The upper end of a mower castor's 8 mm steel stem needs a guide in its plastic tower. Taking the tower's top face as zero, the hole is 11.96 mm across near the top and 11.76 at its lower end, 11 mm down; a steel washer 16 mm across turns with the stem 2.2 mm above the face. A ball bearing centred 36.5 mm down carries the weight, so this part sees only the tilt: 65 N on the wheel, 25 mm off the axis, gives 65 x 25 / 31 = 52 N sideways. It turns slowly, without grease, among wet clippings. Yearly need: 30,000.

The bore widens downward, so the leaning stem bears only on about the top 2 mm of the guide. With 52 N on a stem 8 mm thick, that is 52 / (8 x 2) = 3.3 MPa, which acetal stands at this slow turning, so a plain plastic bush is enough. Acetal slides dry on steel and barely swells in water, which nylon would do.

The body tapers like its hole and is about 0.07 mm larger, so it presses in and stays. A narrower lead-in at the lower end starts it straight, and it ends 1 mm short of the hole's end. The bore is 8.2 mm at the top and 8.4 at the foot; that leaves the stem free after the press fit has squeezed the bush a little, and gives the moulding its draft.

A collar 17 mm across and 2 mm thick sets the depth. It also keeps the turning washer off the tower, with 0.2 mm to spare. The mould parts under this collar.

The model, in CadQuery:

```python
"""Castor bush. z counts up from the lawn; the tower's top face, the brief's zero, is at z = 155."""

import cadquery as cq

WING_Z = 144
TOWER_Z = (115, 155)
BUSH_R = 8.5

top = TOWER_Z[1]
result = (
    cq.Workplane("XZ")
    .polyline([
        (4.2, WING_Z + 1),
        (5.5, WING_Z + 1),
        (5.93, WING_Z + 1.8),
        (6.02, top),
        (BUSH_R, top),
        (BUSH_R, top + 2),
        (4.1, top + 2),
        (4.1, top),
    ])
    .close()
    .revolve(360, (0, 0, 0), (0, 1, 0))
)
```
